On the front face of an actuator, this cover guides the clamp for two screw-in stops and limits how far they can be unscrewed. From the face's centre between them, the stops stand at x = ±17.5 mm with Ø27 heads whose shoulders, 4.7 mm out at mid setting, must halt at 5.3, above which they narrow to Ø25.2 and carry Ø26.5 collars that come as close as 6.6 mm. A Ø8.5 clamp cone sits at y = 7.5 and spreads two sliders, 5.8 × 4 mm, toward the stops, pushing back upward with 580 N; an M4 thread is available at y = −7.5, the unit is washed and knocked about, and 1,500 covers are used a year.

The collars come down to 6.6 mm, so the cover is 6.5 mm thick. Everything else is cut into that thickness, from 7075 flat bar that is milled and anodised black.

From below, two Ø27.2 bores fit over the stop heads and locate the cover, so it needs only one M4 screw and no dowels. The bores end at 5.3 mm under a lip 1.2 mm thick with a Ø25.4 hole. That lip is the outward limit of the stops.

Two channels, 6 mm wide and 4.2 mm deep, run from the clamp to the bores and guide the sliders. The cone's slot measures 9 × 8.55 mm. Its close fit upward takes the 580 N, and its 0.5 mm of freedom sideways lets the cone share its force between both sliders. The round-ended outline, 64 × 29 mm, follows the two bores. The M4 head is sunk out of the way.

CAD program (build123d, mm):

```python
"""Adjuster cover. On the housing's face at z = 0, with y up."""

import math
from collections import namedtuple
from build123d import *

Drilled = namedtuple("Drilled", "d depth")
EDGE = 0.3  # broken edges
STOP_OUT = 0.6
HALF_LENGTH = 52.5
BORE_X = 17.5
CLAMP_UP = 7.5  # the clamp screw, above the stops' axes
COVER_SCREW_UP = -7.5
HEAD_D = 27
HEAD_SHOULDER = 57.2
COVER_R, COVER_T, COVER_HOLE_D = 14.5, 6.5, 25.4
COVER_BORE = Drilled(HEAD_D + 0.2, HEAD_SHOULDER + STOP_OUT - HALF_LENGTH)  # its floor is the stops' outer limit
COVER_COUNTERBORE, M4_CLEAR = Drilled(7.5, 4.2), 4.5
CLAMP_REACH, CLAMP_ANGLE = math.hypot(BORE_X, CLAMP_UP), math.degrees(math.atan2(CLAMP_UP, BORE_X))
SHELL_ANGLES = (180 + CLAMP_ANGLE, -CLAMP_ANGLE)  # from the screw to the left and the right stop
SHELL_W = 5.8
SHELL_H = 4
SHELL_PLAY = 0.2
CONE_SLOT_L, CONE_SLOT_W = 9, 8.55  # the cone floats sideways, and so shares its force
DOWN = (Align.CENTER, Align.CENTER, Align.MAX)


def facing(at, outward):
    """A place on a face, with z pointing out of it."""
    return Location(Plane(at, z_dir=outward))


def seat(size, mouth=0, slope=1):
    """A flat-bottomed bore below z = 0, with a lead-in."""
    with BuildPart() as cutter:
        Cylinder(size.d / 2, size.depth, align=DOWN)
        if mouth:
            Cone(size.d / 2, size.d / 2 + mouth, mouth / slope, align=DOWN)
    return cutter.part


with BuildPart() as cover:
    with BuildSketch():
        SlotCenterToCenter(2 * BORE_X, 2 * COVER_R)
    extrude(amount=COVER_T)
    chamfer(cover.edges().group_by(Axis.Z)[-1], EDGE)
    with Locations((-BORE_X, 0), (BORE_X, 0)):
        Hole(COVER_HOLE_D / 2, COVER_T)
    with Locations(*[facing((x, 0, 0), (0, 0, -1)) for x in (-BORE_X, BORE_X)]):
        add(seat(COVER_BORE, EDGE), mode=Mode.SUBTRACT)
    with BuildSketch():
        with Locations((0, CLAMP_UP)):
            SlotOverall(CONE_SLOT_L, CONE_SLOT_W)
    extrude(amount=COVER_T, mode=Mode.SUBTRACT)
    with Locations(*[Location((0, CLAMP_UP, 0), angle) for angle in SHELL_ANGLES]):
        Box(CLAMP_REACH, SHELL_W + SHELL_PLAY, SHELL_H + SHELL_PLAY, align=(Align.MIN, Align.CENTER, Align.MIN), mode=Mode.SUBTRACT)
    with Locations((0, COVER_SCREW_UP, COVER_T)):
        add(seat(COVER_COUNTERBORE), mode=Mode.SUBTRACT)
        Hole(M4_CLEAR / 2, COVER_T)

result = cover.part
```
